- End cap of a toy's spring-piston launcher. It is fitted last, compresses two springs and keeps them from buckling. 100,000 a year.
- Datum: the piston's axis at the case's rear face; distances go forward.
- Main spring: 7.6 mm inside, 9 outside, up to 10 N. It works in the hollow piston, bore 9.5 mm. The piston's rear end rests at 24.5 mm and must stop at 1.8; the bottom of its bore then stands at 29.6.
- Return spring: 3.1 mm inside, 2.6 N, seated on the datum face, 7.4 mm above the axis and 8.9 to the right. A pin in its far end comes back to 32 mm.
- The case has a 13.2 mm round opening on the axis. Screw bosses lie 10.55 mm left and 16.25 right of it, for 2.6 mm tapping screws. A notch beside the opening, 5.1 to 9.6 mm above the axis and out to 11.1 mm right, lets the return spring through the case's rear wall.
- The turret's wall is 5.7 mm behind the case at the axis, and 2.8 mm at 10 mm above it.

Both springs rub on their guides at every shot, so I mould cap and guides as one piece in acetal, which slides well and needs no second material.

The plate is 1.8 mm thick and fits the 2.8 mm gap at its upper edge. Two screws hold the 13 N of the springs.

A 13 mm boss centres the cap in the case's opening. It stands 1.8 mm forward, which makes it both the main spring's seat and the piston's stop. From it a rod reaches to 26.5 mm. It is 7.2 mm thick at the root and tapers to 6.7, free inside the 7.6 mm spring. With the piston fully back, 3.1 mm remains before the rod meets the bottom of its bore.

The rod is hollow right through. That keeps its wall near 1.3 mm, so it cools evenly, and lets air in and out behind the piston.

The second rod, 2.8 mm at its root, guides the return spring. It ends at 30 mm, 2 mm short of the moving pin.

The part in FreeCAD (millimetres):

```python
"""Spring guide. X (u) points forward, Y (v) up and Z (w) to the right; the brief's datum lies at (-64.5, -3, 0)."""

import math
import FreeCAD as App
import Part
from FreeCAD import Vector

CORE_DRAFT = 0.6  # ribs, bosses and bores
CLEAR_D = 2.9
PLANES = [(0.4, 2.9), (3.3, 5.8), (6.2, 9.2)]
CASE_WALL = 1.5
CYLINDER_V = -3
PISTON_U = (-40, -10.5)
PISTON_D = 13
PISTON_STROKE = 22.7
GUN_STACK_W = 12.5
GUN_INPUT_W = GUN_STACK_W + PLANES[1][0] - PLANES[0][0]  # how far the launcher's gears reach to the right
CASE_INSIDE_W = {1: GUN_INPUT_W + 0.1, -1: -9.8}  # right and left
CASE_BACK = -64.5
GUIDE_D = 7.2
GUIDE_END_U = -38
GUIDE_PLATE, GUIDE_PLATE_T = [(-6, -13.5), (0, -13.5), (7.2, -2), (7.2, 12), (0, 19.2), (-6, 19.2), (-10.6, 4), (-10.6, -4)], 1.8  # v, w
GUIDE_SCREW_W = {side: w + side * CASE_WALL / 2 for side, w in CASE_INSIDE_W.items()}
RETURN_AT = (4.4, 8.9)
RETURN_ROD_L = 30


def tan(degrees):
    return math.tan(math.radians(degrees))


def taper(length):
    return abs(length) * tan(CORE_DRAFT)


def prism(outline, start, end):
    """A (v, w) outline at start, drawn along X to end."""
    points = [Vector(start, v, w) for v, w in outline]
    face = Part.Face(Part.makePolygon(points + points[:1]))
    return face.extrude(Vector(end - start, 0, 0))


def rod(d, start, end, at=(0, 0)):
    return Part.makeCylinder(d / 2, end - start, Vector(start, *at), Vector(1, 0, 0))


def along_u(profile, v=CYLINDER_V, w=0):
    """A body of revolution from (radius, u) corners, parallel to the bore."""
    points = [Vector(u, v, w + r) for r, u in profile]
    face = Part.Face(Part.makePolygon(points + points[:1]))
    return face.revolve(Vector(0, v, w), Vector(1, 0, 0), 360)


def make_spring_guide():
    """End cap, screwed on once the case is shut: it guides and compresses both springs, and stops the piston."""
    back, r, boss, seat = CASE_BACK - GUIDE_PLATE_T, GUIDE_D / 2, PISTON_D / 2, PISTON_U[0] - PISTON_STROKE
    tip, end = r - taper(GUIDE_END_U - seat), CASE_BACK + RETURN_ROD_L
    guide = prism(GUIDE_PLATE, back, CASE_BACK)
    guide = guide.fuse(along_u([(0, CASE_BACK), (boss, CASE_BACK), (boss, seat - 0.4), (boss - 0.4, seat), (r, seat),
                                (tip, GUIDE_END_U - 0.5), (tip - 0.3, GUIDE_END_U), (0, GUIDE_END_U)]))
    guide = guide.fuse(along_u([(0, CASE_BACK), (1.4, CASE_BACK), (1.4 - taper(RETURN_ROD_L), end - 0.5), (0.7, end), (0, end)], *RETURN_AT))
    guide = guide.removeSplitter()
    guide = guide.cut(along_u([(0, back), (boss - 1.5, back), (boss - 1.6, CASE_BACK), (r - 1.3, CASE_BACK), (tip - 1.35, GUIDE_END_U), (0, GUIDE_END_U)]))
    for w in GUIDE_SCREW_W.values():
        guide = guide.cut(rod(CLEAR_D, back, CASE_BACK, (CYLINDER_V, w)))
    return guide.removeSplitter()


result = make_spring_guide()
Part.show(result)
```
